The face that touches the client in a warm-massage head is wanted, 100 a year. It closes a plastic cup whose end is 99 mm across; three M3 screws on a 76 mm circle come through the cup's 4 mm floor, round its 66 mm opening, and the joint is sealed against oil. Taking the back of the face as datum, a ring-shaped 30 W heating pad of 34 by 62 mm and, in an 11 mm gap in that ring, a 9 mm thermal cut-out at 24 mm radius are bonded to it, with a vibration motor, 24 mm across and 30 mm long, in the centre. The face works at 40 °C, presses with up to 80 N and slides over oiled skin.

Warmth has to spread evenly from a small pad to the whole face, so the plate is aluminium. I turn it from 6061 bar, tap it from behind and anodise it, which gives a hard surface for oil and wiping.

It is 99 mm across to match the cup and 9 mm thick. That is about 0.19 kg, or 168 J/K, so 30 W lifts it from 20 to 40 °C in about 168 × 20 / 30 = 112 s, losses aside. The mass also evens out the heat as the face moves over cooler skin.

The rim is rounded to 6 mm, so the edge glides and does not dig in when the head tilts. No hole reaches the face: the M3 threads are 5 mm deep, and their drilled ends leave 2.5 mm of metal.

Behind the centre a 30 mm collar, 8 mm high, holds the vibration motor in a bonded seat. It stays inside the heating pad's 34 mm bore.

CAD program (build123d, mm):

```python
"""Contact plate. The back of the face, the brief's datum, lies at z = 292; the face looks along +z, at z = 301."""

import math
from dataclasses import dataclass, replace
from build123d import *

GLUE = 0.06
LEAD_IN = 0.5
APPLICATOR_D = 102
CUP_END = 292
TIP = 301
TIP_RADIUS = 6
CUP_PCD = 76
VIBRATOR = (24, 30)
PITCH = {2: 0.4, 2.5: 0.45, 3: 0.5, 4: 0.7, 5: 0.8, 6: 1, 8: 1.25, 10: 1.5, 12: 1.75, 20: 1.5}
UP = Vector(0, 0, 1)


@dataclass(frozen=True)
class Bore:
    """A drilled hole from its mouth. kind: plain, tap or ream. head: a counterbore (across, deep), or a countersink (across, 0)."""
    at: Vector
    along: Vector
    d: float
    depth: float
    kind: str = "plain"
    blind: bool = False
    head: tuple = None

    def moved(self, place):
        return replace(self, at=spot(place, self.at), along=way(place, self.along))


def spot(place, point=(0, 0, 0)):
    return (place * Pos(Vector(point))).position


def way(place, direction=UP):
    return spot(place, direction) - place.position


def circle_of(pcd, count, start=0):
    return [(pcd / 2 * math.cos(a), pcd / 2 * math.sin(a)) for a in (math.radians(start + 360 * k / count) for k in range(count))]


def bores(spots, z, along, d, depth, kind="plain", blind=False, head=None):
    return [Bore(Vector(x, y, z), along, d, depth, kind, blind, head) for x, y in spots]


def drilled(holes):
    """What the holes take away. A blind thread is drilled three pitches deeper than it is tapped."""
    tools = []
    for h in holes:
        r, side = h.d / 2, [(0, -1)]
        if h.head and h.head[1]:
            side += [(h.head[0] / 2, -1), (h.head[0] / 2, h.head[1]), (r, h.head[1])]
        elif h.head:
            side += [(h.head[0] / 2 + 1, -1), (r, h.head[0] / 2 - r)]
        else:
            side += [(r, -1)]
        end = h.depth + (0 if h.blind else 0.5)
        side += [(r, end)]
        if h.blind and h.kind != "plain":
            core, more = (r - PITCH[h.d] / 2, 3 * PITCH[h.d]) if h.kind == "tap" else (r - 0.1, 0.5)
            side += [(core, end), (core, end + more)]
        tools.append(Solid.revolve(half_section([*side, (0, side[-1][1])]), 360, Axis.Z).moved(Plane(h.at, z_dir=h.along).location))
    return tools


def chamfered(points):
    """A closed outline of (r, z); a third figure chamfers that corner."""
    out = []
    for k, p in enumerate(points):
        if len(p) == 2:
            out.append(p)
            continue
        for q in (points[k - 1], points[(k + 1) % len(points)]):
            part = p[2] / math.dist(p[:2], q[:2])
            out.append((p[0] + (q[0] - p[0]) * part, p[1] + (q[1] - p[1]) * part))
    return out


def half_section(points):
    return Face(Wire.make_polygon([(r, 0, z) for r, z in chamfered(points)]))


def contact_plate_outline():
    """Before its rim is rounded."""
    r, boss, seat = APPLICATOR_D / 2 - 1.5, CUP_END - 8, (VIBRATOR[0] + GLUE) / 2
    return [(0, CUP_END - 1), (seat, CUP_END - 1), (seat, boss, LEAD_IN), (VIBRATOR[0] / 2 + 3, boss, LEAD_IN), (VIBRATOR[0] / 2 + 3, CUP_END), (r, CUP_END), (r, TIP), (0, TIP)]


def contact_plate_holes():
    return bores(circle_of(CUP_PCD, 3), CUP_END, UP, 3, 5, "tap", True)


with BuildPart() as plate:
    revolve(half_section(contact_plate_outline()), Axis.Z)
    fillet(plate.edges().sort_by(Axis.Z)[-1], TIP_RADIUS)
    add(drilled(contact_plate_holes()), mode=Mode.SUBTRACT)

result = plate.part
```
